A polycarbonate guard under a robot vacuum's brushes swings down for cleaning. Two catches, worked by a finger and thumb without tools, hold it shut. Datum: floor level, z up; x sideways from the catch face on the fixed cradle, positive into the cradle.

- The cradle's ledge to hook over has its top at z 9.0 mm.
- The guard is a plate from z 4.5 to 6.7 mm. It offers a slot 2 × 5.6 mm centred at x −6.5 mm, and a finger opening beside it.
- Fore and aft there is 7.6 mm between the cradle and a wall.
- Nothing may hang below z 3.1 mm.
- Each catch holds 5 N when a cord tugs at the guard. It snaps shut by itself when the guard is pushed up.
- It is opened weekly for years.
- 600,000 a year.

Opening this weekly makes bending strain the deciding matter. The barb has to move about 1.2 mm to clear the ledge. A single straight leg clamped 17 mm above the finger tab would strain by some 1.5%, more than I want to repeat in polycarbonate for years. I bend the spring into a U that rises to z 22 mm, so both legs and the bow share the bending. That brings the strain down to about 0.6%, by a beam estimate still to be tested.

The strip is 1.4 mm thick and 5.6 mm wide. The barb stands out 1.4 mm, with a long slope above that lets it snap past the ledge. Under a 5 N tug the fixed leg bends to 5 × 7.1 / 1.8 = 20 MPa.

The foot fills the guard's slot and is welded there, which calls for the guard's own material. The tab ends at z 3.4 mm. The mould draws along the width, so the whole profile needs no slide.

The part in CadQuery (millimetres):

```python
"""Guard latch."""

import math
import cadquery as cq

DRAFT = 0.5
GRID_LOW = 4.5
GRID_TOP = 6.7
GRID_RIB_LOW = 3.1
GRID_CATCH = 9
LATCH_W = 5.6
LATCH_T = 1.4
LATCH_TOP = 22
LATCH_BARB = 1.4


def outline(corners, z):
    """The profile at height z, its sides leaning in by the draft from z = 0; a third number rounds that (square) corner."""
    inset = abs(z) * math.tan(math.radians(DRAFT))
    points = [cq.Vector(c[0], c[1], 0) for c in corners]
    wire = cq.Workplane("XY", origin=(0, 0, z))
    for i, corner in enumerate(corners):
        before = (points[i] - points[i - 1]).normalized()
        after = (points[(i + 1) % len(points)] - points[i]).normalized()
        turn = before.cross(after).z  # positive at an outer corner
        p = points[i] + (after - before) * (inset / turn)
        if i == 0:
            wire = wire.moveTo(p.x, p.y)
        elif len(corner) > 2:
            r = corner[2] - inset * turn
            start, end = p - before * r, p + after * r
            wire = wire.lineTo(start.x, start.y).tangentArcPoint((end.x, end.y), relative=False)
        else:
            wire = wire.lineTo(p.x, p.y)
    return wire.close().val()


def make_guard_latch():
    """A U-spring, drawn in profile: y is the height above the floor, and z runs along its width. x = 0 lies in the middle of its free leg, 0.9 mm short of the catch face on the cradle. The foot is welded into the guard; the tab lets go toward -x."""
    t, barb, fixed = LATCH_T / 2, GRID_CATCH + 0.1, -5.6
    foot = [(fixed - 1.5, GRID_TOP), (fixed - 1, GRID_TOP), (fixed - 1, GRID_LOW), (fixed + 1, GRID_LOW), (fixed + 1, GRID_TOP), (fixed + t, GRID_TOP + 1.2)]
    free = [(-t, GRID_RIB_LOW + 0.3), (t + 1, GRID_RIB_LOW + 0.3), (t + 1, GRID_LOW + 0.5), (t, GRID_TOP - 0.5), (t, barb), (t + LATCH_BARB, barb), (t + LATCH_BARB, barb + 0.5), (t, barb + 4)]
    section = [*foot, (fixed + t, LATCH_TOP - LATCH_T, 2), (-t, LATCH_TOP - LATCH_T, 2), *free, (t, LATCH_TOP, 3.4), (fixed - t, LATCH_TOP, 3.4), (fixed - t, GRID_TOP + 1.8), (fixed - 1.5, GRID_TOP + 0.8)]
    wires = [outline(section, z) for z in (-LATCH_W / 2, 0, LATCH_W / 2)]
    return cq.Workplane(obj=cq.Solid.makeLoft(wires, True))


result = make_guard_latch()
```
